On each flank of a 325 mm aluminium underwater hull a sonar array, 1,088 x 112 x 50 mm and 9 kg, must face outward, its face 87 mm off the hull. From the carrier's aft shoulder, where the aft fairing butts, hull threads M6 lie at 111, 556 and 1,001 mm, 22 mm either side of the middle, and 8 mm dowels at 556 and 1,001. The array has M5 threads in its long edges at 40, 556 and 1,072, and over each of the six hull screws an 8 mm key hole, widened to 14 mm for the 3 mm next to its back. Its lead plugs into a connector that stands 27 mm off the hull at 810, and needs a loop about 330 x 70 mm round 765. Hull clamps lie beneath the first 49 mm and beyond 1,083; fairings join both ends. Array and carrier must come off the hull together. Temperature may swing 50 K either way, in sea water and on deck. Twenty a year.

A metal carrier of this bulk would be a heavy load on the flank. HDPE about floats, does not corrode and mills easily, so I cut it from bar, 1,157 long with its tenon, with a saddle to the hull's radius.

Heat is its weakness. Against aluminium it moves about 1.27e-4 x 50 x 445 = 2.8 mm at the outer hull screws. All middle holes are therefore round and the outer ones slotted 3.5 mm each way, for screws, dowel and array alike. The screw holes are 10.4 mm, wide enough for steel sleeves that take the clamping force instead of the plastic. The screws' heads lie in recesses under the array and are turned through its key holes, so both come off together.

The array lies in a pocket 50 deep, with 4 mm spare at each end, held through the side walls. A slot-shaped well beneath takes the lead's loop. The saddle is relieved by 1 mm over both clamps. A 45 mm tenon carries the aft fairing, and two tapped holes in the front end the other.

The model, in build123d:

```python
"""Array carrier. x runs forward from its aft shoulder, with the tenon behind; z runs outward from the hull's surface."""

import math
from build123d import *

MIDDLE, LOW, HIGH = Align.CENTER, Align.MIN, Align.MAX
STANDING, HANGING = (MIDDLE, MIDDLE, LOW), (MIDDLE, MIDDLE, HIGH)
FORE = (1, 0, 0)
BOTH = (1, -1)
SHOULDER_HEAD = (10, 4.5)
HULL_R = 162.5
ARRAY_L = 1112
ARRAY_H, ARRAY_FACE_W, ARRAY_DRAFT, ARRAY_EDGE, SADDLE_PLAY = 87, 130, 9, 6, 0.05
PANEL_L, PANEL_W, PANEL_T, PANEL_CORNER = 1088, 112, 50, 10
PANEL_SCREW_X, PANEL_SCREW_Z, PANEL_SEAT_Y = (40, 556, 1072), 46, 66
PANEL_PLAY, HEAD_PLAY, GROWTH = 0.3, 0.1, 3.5  # array and carrier are fixed at their middles; slots leave room for 50 K each way
CARRIER_SCREW_X, CARRIER_SCREW_Y, CARRIER_SEAT = (111, 556, 1001), 22, 24.5
CARRIER_RECESS_D = 26
SLEEVE_HOLE_D, SHOULDER_HOLE_D = 10.4, 6.2
ARRAY_DOWEL_HOLE = (8.1, 18)
RELIEF_X, RELIEF_DEPTH, RELIEF_R = (52, 1080), 1, 10  # the saddle clears the clamps at both ends
ARRAY_WELL_X, ARRAY_WELL = 765, (330, 70)  # holds the loop of the array's lead
TENON_L, TENON_W, TENON_H, TENON_SCREW_X, TENON_SCREW_Z, TENON_SEAT_Y = 45, 116, 56, -26, (12, 40), 66
TENON_RELIEF = 9.5
FRONT_CAP_SCREWS, FRONT_CAP_SEAT = (30, 18), 14


def facing(point, way):
    """A place whose z points out of a hole, toward the screw's head."""
    return Plane(origin=point, z_dir=way).location


def within(frames, places):
    return [frame * place for frame in (frames if isinstance(frames, list) else [frames]) for place in places]


def sunk(places, depth):
    return [place * Pos(0, 0, -depth) for place in places]


def tan(angle):
    return math.tan(math.radians(angle))


ALONG = Rot(0, 90, 0)  # lays a part's z along the hull
CARRIER_SCREWS = [Pos(x, s * CARRIER_SCREW_Y, CARRIER_SEAT) for x in CARRIER_SCREW_X for s in BOTH]
ARRAY_DOWELS = [Pos(x, 0, 0) for x in CARRIER_SCREW_X[1:]]
PANEL_POCKET = PANEL_L + 2 * GROWTH + 1, PANEL_W + 2 * PANEL_PLAY
PANEL_SCREWS = [facing((x, s * PANEL_SEAT_Y, PANEL_SCREW_Z), (0, s, 0)) for x in PANEL_SCREW_X for s in BOTH]
TENON_SCREWS = [facing((TENON_SCREW_X, s * TENON_SEAT_Y, z), (0, s, 0)) for z in TENON_SCREW_Z for s in BOTH]
CAP_FIXINGS = [facing((FRONT_CAP_SEAT, s * FRONT_CAP_SCREWS[0], FRONT_CAP_SCREWS[1]), FORE) for s in BOTH]


def growth(place):
    """How far the hole at a place along an array is drawn out each way."""
    return 0 if place.position.X == ARRAY_L / 2 else GROWTH


def holes(places, d, depth, above=0):
    with Locations(*sunk(places, -above)):
        Cylinder(d / 2, depth + above, align=HANGING, mode=Mode.SUBTRACT)


def slots(places, d, travel, depth, above=0):
    """Holes that are drawn out each way along the piece's x."""
    for place in places:
        with BuildSketch(Plane(place.position, x_dir=FORE, z_dir=Plane(place).z_dir).offset(above)) as plan:
            SlotCenterToCenter(2 * travel, d) if travel else Circle(d / 2)
        extrude(plan.sketch, amount=-depth - above, mode=Mode.SUBTRACT)


def block(x, y, z, mode=Mode.ADD):
    with Locations((x[0], y[0], z[0])):
        Box(x[1] - x[0], y[1] - y[0], z[1] - z[0], align=LOW, mode=mode)


def across(width):
    return -width / 2, width / 2


def saddle(x, z, play):
    """Takes away the hull, whose axis lies at height z."""
    with Locations(Pos(x[0], 0, z) * ALONG):
        Cylinder(HULL_R + play, x[1] - x[0], align=STANDING, rotation=(0, 0, 180 if z > 0 else 0), mode=Mode.SUBTRACT)


def flank_section(x, wide, high, inset=0):
    """A trapezoid with round shoulders, whose foot lies inside the hull."""
    foot = -30 - inset
    half, spread = wide / 2 - inset, (high - inset - foot) * tan(ARRAY_DRAFT)
    with BuildSketch(Plane.YZ.offset(x)) as section:
        Polygon((-half - spread, foot), (half + spread, foot), (half, high - inset), (-half, high - inset), align=None)
        fillet(section.vertices().group_by(Axis.Y)[-1], ARRAY_EDGE + (ARRAY_H - high) * wide / ARRAY_FACE_W / 3)
    return section.sketch


with BuildPart() as carrier:
    extrude(flank_section(0, ARRAY_FACE_W, ARRAY_H), amount=ARRAY_L, dir=FORE)
    block((-TENON_L, 0), across(TENON_W), (-30, TENON_H))
    holes([Pos(-TENON_RELIEF, s * TENON_W / 2, TENON_H) for s in BOTH], 2 * TENON_RELIEF, TENON_H + 30)  # room for the cutter
    saddle((-TENON_L, ARRAY_L), -HULL_R, SADDLE_PLAY)
    with BuildSketch(Plane.XZ.shift_origin((0, 0, -2 * HULL_R))):
        for end, way in zip(RELIEF_X, (-1, 1)):
            with Locations((end + way * 60, RELIEF_R - RELIEF_DEPTH)):
                SlotCenterToCenter(120, 2 * RELIEF_R)
    revolve(axis=Axis((0, 0, -HULL_R), FORE), mode=Mode.SUBTRACT)
    with BuildSketch(Plane.XY.offset(ARRAY_H - PANEL_T)):
        with Locations((ARRAY_L / 2, 0)):
            RectangleRounded(*PANEL_POCKET, PANEL_CORNER)
    extrude(amount=PANEL_T, mode=Mode.SUBTRACT)
    with BuildSketch():
        with Locations((ARRAY_WELL_X, 0)):
            SlotOverall(*ARRAY_WELL)
    extrude(amount=ARRAY_H / 2, both=True, mode=Mode.SUBTRACT)
    holes(CARRIER_SCREWS, CARRIER_RECESS_D, 0, 15)
    for place in CARRIER_SCREWS:
        slots([place], SLEEVE_HOLE_D, growth(place), 40)
    for place in ARRAY_DOWELS:
        slots([place], ARRAY_DOWEL_HOLE[0], growth(place), 1, ARRAY_DOWEL_HOLE[1])
    for place in sunk(PANEL_SCREWS, HEAD_PLAY):
        slots([place], SHOULDER_HOLE_D, growth(place), 12)
        slots([place], SHOULDER_HEAD[0] + 1, growth(place), 0, 15)
    holes(sunk(TENON_SCREWS, TENON_SEAT_Y - TENON_W / 2), 5, 16)
    holes(within(Pos(ARRAY_L - FRONT_CAP_SEAT, 0, 0), CAP_FIXINGS), 5, 15)

result = carrier.part
```
